The shaft carries a rocking platform between two ball bearings and turns with it, 20° each way, up to 80 times a minute, often all night.

From the midpoint between the bearings, their centres are at ±124 mm. The inner rings have a 10 mm bore, run from ±108 to ±130 mm, and each has an M4 set screw at ±112 mm. The platform's mild steel cradle has two 3 mm cheeks with outer faces at −92 and +75 mm. The shaft passes through both and must be one with them; their holes will be cut to suit it. The shaft also has to fix the platform's position endways.

The bearing at +124 takes the most, about 270 N. Spilt buffer may reach the shaft. 1,000 a year.

Bending is worst at the cheek nearest the loaded bearing: 270 N x 49 mm = 13.2 N m. At 12 mm diameter that is 78 MPa; at the bearings' 10 mm it would be about 135 MPa. So the middle is 12 mm and only the ends are turned down, to 9.97 mm over 26 mm, for a sliding fit in the rings.

The shoulders stand at ±108 mm, against the rings, and fix the platform endways. At 268 mm overall, each end projects 4 mm beyond its ring.

S235 welds readily to the cradle, which makes the two one piece. The weld sits at the point of highest stress, so its fatigue life has to be tested. Zinc plating follows the welding, with the bearing seats masked to keep their size. That leaves bare steel where buffer may reach, so the turned-down ends are coated with water-resistant grease before the rings go on.

The model, in CadQuery:

```python
"""Pivot shaft, along z. z = 0 is its end at -134 mm; the midpoint between the bearings is at z = 134."""

import cadquery as cq

EDGE = 0.5
SHAFT_D = 12
SHAFT_L = 268
JOURNAL_D = 9.97
JOURNAL_L = 26

result = (
    cq.Workplane("XY")
    .circle(JOURNAL_D / 2)
    .extrude(SHAFT_L)
    .faces("<Z or >Z")
    .edges()
    .chamfer(EDGE)
    .union(
        cq.Workplane("XY", origin=(0, 0, JOURNAL_L))
        .circle(SHAFT_D / 2)
        .extrude(SHAFT_L - 2 * JOURNAL_L)
    )
)
```
